At the foot of a servo's output, a bearing must guide a hardened 1.8 mm spindle and stop it from sinking when a horn is pushed on. Take the bearing's lower end as zero. It is pressed into a nylon seat, 3.37 mm in diameter and 3.0 mm deep, with a floor that has a 1.8 mm hole. The spindle's shoulder must stand at 0.7 mm, and a 1.2 mm sensor key goes on downward from it. A gear passes over the seat 0.2 mm above its mouth. At stall the spindle pushes sideways with 95 N; it turns slowly, at most 100 rpm, in grease, and swings through half a turn. Make 50,000 a year.

Slow swinging under a high load suits a plain bronze bearing. Phosphor bronze is turned from bar, which gives bore and flat thrust floor in one piece, and the bore is then reamed.

The bush is 3.0 mm long and fills its seat without standing up toward the gear. Its 3.4 mm outside gives a 0.03 mm press in the nylon, and a taper 0.3 mm long at the lower end leads it in. That press alone is no sure hold: a moulded seat of this size can come out 0.03 mm wide, which leaves no press at all, and the bush could then rise the 0.2 mm to the gear. So the bush has a straight knurl over its top 1.1 mm, 0.1 mm deep and 3.5 mm across the crests, which bites into the nylon while the plain part below centres the bush. Even in a seat of 3.40 mm the crests sink in by (3.5 - 3.4) / 2 = 0.05 mm all round. The knurl is rolled before the bore is reamed, so that the rolling can't leave the bore tight.

The bore is 1.82 mm, for 0.02 mm of play, and 2.3 mm deep. Without its 0.3 mm lead-in, 2.0 mm bears: 95 / (1.8 x 2.0) = 26 MPa. The wall is 0.79 mm, and 0.74 mm under the knurl's grooves.

The floor is 0.7 mm thick and has a 1.3 mm hole, wide enough for the 1.2 mm key and narrow enough to leave a ring under the spindle's shoulder. That ring takes the push, and the bush spreads it over the nylon floor.

CAD program (CadQuery, mm):

```python
"""Lower bush."""

import math
import cadquery as cq

RUNNING_PLAY = 0.02
FOOT_BUSH_D, FOOT_BUSH_L, FOOT_BUSH_FLOOR, FOOT_BUSH_HOLE = 3.4, 3.0, 0.7, 1.3
FOOT_KNURL_L, FOOT_KNURL_DEPTH, FOOT_KNURL_TEETH = 1.1, 0.1, 36  # a pitch of 0.3
SPINDLE_D = 1.8


def turned(profile):
    """The solid that a closed profile of (diameter, z) gives about z."""
    return (
        cq.Workplane("XZ")
        .polyline([(d / 2, z) for d, z in profile])
        .close()
        .revolve(360, (0, 0, 0), (0, 1, 0))
    )


def blind_hole(d, mouth, floor):
    """A flat-bottomed hole with a lead-in at its mouth."""
    lead = math.copysign(0.3, floor - mouth)
    return turned([(0, mouth), (d + 0.3, mouth), (d, mouth + lead), (d, floor), (0, floor)])


def knurl_outline():
    """The corners of the straight knurl; rolling raises its crests as far as it sinks its grooves."""
    corners = []
    for k in range(2 * FOOT_KNURL_TEETH):
        r, angle = (FOOT_BUSH_D + FOOT_KNURL_DEPTH * (-1) ** k) / 2, k * math.pi / FOOT_KNURL_TEETH
        corners.append((r * math.cos(angle), r * math.sin(angle)))
    return corners


SPINDLE_BORE = SPINDLE_D + RUNNING_PLAY
PLAIN_L = FOOT_BUSH_L - FOOT_KNURL_L

# The plain part centres the bush, and the knurl at the open end bites into the nylon
plain = turned([(0, 0), (FOOT_BUSH_D - 0.3, 0), (FOOT_BUSH_D, 0.3), (FOOT_BUSH_D, PLAIN_L), (0, PLAIN_L)])
knurl = cq.Workplane("XY", origin=(0, 0, PLAIN_L)).polyline(knurl_outline()).close().extrude(FOOT_KNURL_L)

result = (
    plain.union(knurl)
    .cut(blind_hole(SPINDLE_BORE, FOOT_BUSH_L, FOOT_BUSH_FLOOR))
    .faces("<Z")
    .workplane(origin=(0, 0, 0))
    .hole(FOOT_BUSH_HOLE)
)
```
